A tilting stage turns by a worm under its table, and we need that worm with its shaft, 200 a year.

It meshes with a bronze sector of module 0.4, cut as from a wheel of 236 teeth: pressure angle 20°, teeth right-handed and inclined by 3.28°, profile shifted outward by 0.22 mm, so that the worm's pitch line lies 47.5 mm from the tilt axis. The worm's axis is 51 mm from it. One turn must move the sector by one tooth, and the table should stay put without current.

Along the shaft, from the mesh at x = 0, two ball bearings 4 × 9 × 4 have their inner faces at x ±20. A spring pushes the far one, at -x, toward the mesh with 31 N; the near one is pressed into its seat. A coupling with a 3 mm bore begins at x 25.5; its set screw is at x 28.5, and the shaft must end before x 32.5. Between the bearings, the base leaves 5 mm of radius.

The table's rated torque is 1 N m, its peak 2.8 N m; speed is 360 rpm, greased.

The thread slides on bronze under load, so it should be hard and smooth. Worm and shaft are one piece of 42CrMo4: turned, threaded, hardened, with ground journals and lapped flanks.

The axes leave 51 - 47.5 = 3.5 mm, hence a pitch diameter of 7 mm. A single right-handed start gives a lead of 1.26 mm. At a lead angle of 3.3°, greased steel on bronze should lock by friction. The thread is 13 mm long, ten turns.

The peak torque pushes the worm with 2.8 / 0.0475 = 59 N along its axis and 59 × tan 20° = 21 N sideways. Over the 44 mm between the bearings' middles, the 5.4 mm shank bends by about 4 µm. The shank is also thinner than the thread's root, 6 mm, so the threading tool runs out freely.

The rated torque pushes with 1 / 0.0475 = 21 N, which the spring's 31 N outweighs. The peak's 59 N, toward -x, does not stay within it: the worm then gives by the near bearing's axial play, and that bearing's press fits must hold the other 28 N.

The shank's ends form the bearing shoulders at ±20. The journals are 4.005 mm, a light press fit. A 2.98 mm stub with a flat for the set screw ends at x 32.

The part in build123d (millimetres):

```python
"""B worm."""

import math
from typing import NamedTuple
from build123d import *

LEAD_IN = 0.3
JOURNAL_D = 4
STUB_D = 3
COUPLING_L = 18
COUPLING_HUB = 7
STUB_IN = 6.5
STUB_FLAT = 1.2
SHAFT_L = 12
GONIO_W = 40
GONIO_H = 20
WAY_Z = 10
WORM_Z, PRESSURE_ANGLE, WORM_PITCH_D, WORM_L = 9, 20, 7, 13
WORM_SHANK_D = 5.4
WORM_BEARING_W = 4
CARRIER_T = 2.5
POST_L = 17
FLANGE_T = 9
FLANGE_X = GONIO_W / 2 + CARRIER_T + POST_L
GONIO_COUPLING_X = FLANGE_X + FLANGE_T - SHAFT_L + COUPLING_HUB - COUPLING_L
WORM_END = GONIO_COUPLING_X + STUB_IN


class Gonio(NamedTuple):
    name: str
    pivot: float  # above its foot
    module: float  # square to the teeth
    teeth: int
    swing: float  # each way, as the controller allows
    stop: float  # each way, to the hard stops
    lip: float  # of the stage's rails; the worm doesn't use it

    @property
    def lead(self):
        return math.pi * self.module / math.cos(self.helix)

    @property
    def helix(self):
        return math.asin(self.module / WORM_PITCH_D)

    @property
    def turns(self):
        """Of the groove, each way from the worm's middle."""
        return math.ceil(WORM_L / 2 / self.lead) + 1

    @property
    def tip_d(self):
        return WORM_PITCH_D + 2 * self.module

    @property
    def root_d(self):
        return WORM_PITCH_D - 2.5 * self.module

    @property
    def groove(self):
        """Its width at the worm's root."""
        return self.lead / 2 - 2.5 * self.module * math.tan(math.radians(PRESSURE_ANGLE))

    @property
    def way_radius(self):
        return self.pivot - WAY_Z

    @property
    def mesh_radius(self):
        return self.pivot - WORM_Z - WORM_PITCH_D / 2

    @property
    def pitch_radius(self):
        return self.teeth * self.lead / (2 * math.pi)

    @property
    def shift(self):
        return (self.mesh_radius - self.pitch_radius) / self.module

    def arc_z(self, radius, x):
        return self.pivot - math.sqrt(radius**2 - x**2)


PIVOT = 40  # the tilt axis, above the table's top
OUTER = Gonio("B", PIVOT + GONIO_H, 0.4, 236, 10, 12.7, 2.2)
SIDES = (-1, 1)


def slab(xs, ys, zs, mode=Mode.ADD):
    """A block between three pairs of limits."""
    with Locations(tuple(sum(limits) / 2 for limits in (xs, ys, zs))):
        Box(*(abs(b - a) for a, b in (xs, ys, zs)), mode=mode)


def both(half):
    return -half, half


def turned(outline, axis=Axis.X, mode=Mode.ADD):
    """Revolves points (along, radius) about X, or (radius, along) about Z."""
    plane = Plane.XY if axis == Axis.X else Plane.XZ
    revolve(plane * Face(Wire.make_polygon(outline)), axis, mode=mode)


WORM_SHOULDERS = both(GONIO_W / 2)
WORM_FLAT_X, WORM_STUB_D, WORM_JOURNAL_D = GONIO_COUPLING_X + 0.5, STUB_D - 0.02, JOURNAL_D + 0.005
WORM_JOURNAL_ENDS = [x + side * WORM_BEARING_W for side, x in zip(SIDES, WORM_SHOULDERS)]
g = OUTER

tip, shank, journal, stub = g.tip_d / 2, WORM_SHANK_D / 2, WORM_JOURNAL_D / 2, WORM_STUB_D / 2
(far, near), (start, end) = WORM_SHOULDERS, WORM_JOURNAL_ENDS
with BuildPart() as worm:
    turned([(start, 0), (start, journal - LEAD_IN), (start + LEAD_IN, journal), (far, journal), (far, shank),
            (shank - tip - WORM_L / 2, shank), (-WORM_L / 2, tip), (WORM_L / 2, tip), (WORM_L / 2 + tip - shank, shank), (near, shank),
            (near, journal), (end + 0.5, journal), (end + 1, stub), (WORM_END - LEAD_IN, stub), (WORM_END, stub - LEAD_IN), (WORM_END, 0)])
    root, depth, half = g.root_d / 2, 2.5 * g.module, g.groove / 2
    flank = depth * math.tan(math.radians(PRESSURE_ANGLE))
    section = Plane.XZ * Face(Wire.make_polygon([(root, -half), (root + depth, -half - flank), (root + depth, half + flank), (root, half)]))
    turn = Rot(0, 90, 0) * Solid.sweep(section, Wire([Edge.make_helix(g.lead, g.lead, root)]), is_frenet=True)
    for k in range(-g.turns, g.turns):
        add(Pos(k * g.lead, 0, 0) * turn, mode=Mode.SUBTRACT)
    slab((WORM_FLAT_X, WORM_END), both(STUB_D), (STUB_FLAT, STUB_D), Mode.SUBTRACT)

result = worm.part
```
